A stair carrier's track plate, 6 mm steel with an 85.2 mm hole, supports the outer end of the drive shaft and is pulled off sideways whenever a belt is changed. The shaft keeps its sealed ball bearing, 35 x 72 x 17 mm, which lies 3 to 20 mm outboard of the plate's inner face, and the shaft ends 25 mm outboard of that face. Another bearing fixes the shaft lengthwise, so this housing must leave it free to move by a few millimetres while it carries up to 6.2 kN radially; the yearly need is 600.

The housing must let go of the bearing, so its 72 mm seat is open toward the machine and has no circlip. At the outer end a lip with a 64 mm bore protects the bearing. The seat is 23 mm deep, which leaves 3 mm between bearing and lip for the shaft to float.

It is turned from S355 tube to 85 mm across and 26 mm long, so it just covers the shaft's end where the brief puts it. If the shaft floats outward until its bearing meets the lip, it stands 2 mm out. The last 6 mm sit in the plate. A collar of 94 mm stops against the plate's outer face and sets the depth for welding. Its outer side is conical and lies under the fillet weld.

The seat is finished with a boring head after welding, so that heat can't spoil its fit or position.

The model, in FreeCAD:

```python
"""Outer boss. Its lip is outside and its seat open inward: the bearing floats, and the track plate slides off it. The collar sets it in the plate, under the fillet weld. z runs inward from the lip's outer face, so the plate's inner face is at z = 26."""

import FreeCAD as App
import Part
from FreeCAD import Vector

PLATE_T = 6
DRIVE_BEARING = (35, 72, 17)  # 6207
BOSS_D, BOSS_L, BOSS_LIP, BOSS_CORE, BOSS_FILLET = 85, 26, 3, 64, 4.5
LEAD_IN = 0.6


def stepped(steps, edge=1):
    """A contour (diameter, z) from z = 0 through steps (diameter, end), chamfered at both ends; a negative edge suits a bore."""
    points, z = [], 0
    for d, end in steps:
        points, z = points + [(d, z), (d, end)], end
    (first, _), (last, _) = points[0], points[-1]
    return [(first - 2 * edge, 0), (first, abs(edge)), *points[1:-1], (last, z - abs(edge)), (last - 2 * edge, z)]


def half_section(outside, bore):
    """Half the section, in XZ, of a round piece with those contours (diameter, z)."""
    points = [Vector(d / 2, 0, z) for d, z in outside + bore[::-1]]
    return Part.Face(Part.makePolygon(points + points[:1]))


BOSS_OUTSIDE = stepped([(BOSS_D, BOSS_L)])
BOSS_BORE = stepped([(BOSS_CORE, BOSS_LIP), (DRIVE_BEARING[1], BOSS_L)], -LEAD_IN)
BOSS_PROUD = BOSS_L - PLATE_T
OUTER_BOSS_OUTSIDE = [*BOSS_OUTSIDE[:2], (BOSS_D, BOSS_PROUD - BOSS_FILLET), (BOSS_D + 2 * BOSS_FILLET, BOSS_PROUD - 0.5), (BOSS_D + 2 * BOSS_FILLET, BOSS_PROUD), (BOSS_D, BOSS_PROUD), *BOSS_OUTSIDE[2:]]

boss = half_section(OUTER_BOSS_OUTSIDE, BOSS_BORE).revolve(Vector(0, 0, 0), Vector(0, 0, 1), 360)

result = boss
Part.show(result)
```
